At the end of a toaster's hot chamber, one piece must hold the top of the carriage's guide rod and the ends of two wire bows that swing up to carry rolls. Measure x outward from the chamber's end face, y across from its middle and z up from a line of two 3 mm rivets at y ±25.5. The 4 mm rod stands at x 13, y 0, and its 7 mm head rests on this piece at z 6; the carriage strikes the underside when a user pulls the lever up, with up to 25 N. The bows' 3 mm wires lie along x at y ±8, z 12, are straight only from x 17 to 20.5, and turn there under 0.75 N each. Yearly need: 200,000.

All three interfaces line up as steps of one bent strip, so a single progressive-die part does the job: a foot on the rivets, a shelf for the rod and an upturned ear for the wires. Galvanised steel, 0.8 mm thick, is enough outside the chamber.

The strip is 61 mm wide, which leaves about 5 mm beyond each rivet's centre and makes the shelf stiff. A 25 N pull at the rod bends the foot with 25 × 12.6 = 315 N·mm. Across the two 3.2 mm rivet holes, a section of 54.6 × 0.8² / 6 = 5.8 mm³, that is 54 MPa.

The ear stands 17.5 mm out, on the straight part of the wires. Its holes are 3.2 mm, so the bows turn freely; the rod's hole is 4.15 mm, because the rod only needs to be located.

CAD program (FreeCAD, mm):

```python
"""Rod bracket.

x runs from the chamber's middle, so the chamber's end face lies at x 135.5; the line of rivets lies at z 164.
Only ROD_X and XC, the chamber's middle, are measured from the toaster's middle.
"""

import FreeCAD as App
import Part
from FreeCAD import Vector

CLEAR = 3.2
XC = -10.5
SLOT_Y = 25.5
HALF = 134.5
SHEET = 0.5
FRAME_RIVET_Y, FRAME_RIVET_Z = SLOT_Y, 164
ROD_X = 138
BRACKET_Z, BRACKET_T = 170, 0.8
ROD_D = 4
BOW_D = 3
BOW_Y = 8
BOW_Z = 176
GUIDE_X = 153

t = BRACKET_T
foot, ear, mid = HALF + 2 * SHEET + t / 2, GUIDE_X + t / 2, BRACKET_Z - t / 2
bottom, top = FRAME_RIVET_Z - 5, BOW_Z + 3.5
half_width = FRAME_RIVET_Y + 5


def near(shape, x, z):
    point = Vector(x, 0, z)
    return min(shape.Edges, key=lambda e: e.CenterOfMass.distanceToPoint(point))


# Bent strip, with bends of inside radius t
profile = [
    (foot - t / 2, bottom),
    (foot - t / 2, mid + t / 2),
    (ear - t / 2, mid + t / 2),
    (ear - t / 2, top),
    (ear + t / 2, top),
    (ear + t / 2, mid - t / 2),
    (foot + t / 2, mid - t / 2),
    (foot + t / 2, bottom),
]
points = [Vector(x, -half_width, z) for x, z in profile]
bracket = Part.Face(Part.makePolygon(points + points[:1])).extrude(Vector(0, 2 * half_width, 0))
bracket = bracket.makeFillet(t, [
    near(bracket, foot + t / 2, mid - t / 2),
    near(bracket, ear - t / 2, mid + t / 2),
])
bracket = bracket.makeFillet(2 * t, [
    near(bracket, foot - t / 2, mid + t / 2),
    near(bracket, ear + t / 2, mid - t / 2),
])

# Rivet holes in the foot
rivet_holes = [
    Part.makeCylinder(CLEAR / 2, 2, Vector(foot - 1, y, FRAME_RIVET_Z), Vector(1, 0, 0))
    for y in (-FRAME_RIVET_Y, FRAME_RIVET_Y)
]

# Bow holes in the ear
bow_holes = [
    Part.makeCylinder(BOW_D / 2 + 0.1, 2, Vector(ear - 1, y, BOW_Z), Vector(1, 0, 0))
    for y in (-BOW_Y, BOW_Y)
]

# Rod hole
rod_hole = Part.makeCylinder((ROD_D + 0.15) / 2, 2 * t, Vector(ROD_X - XC, 0, mid - t))

result = bracket.cut(rivet_holes + bow_holes + [rod_hole])
Part.show(result)
```
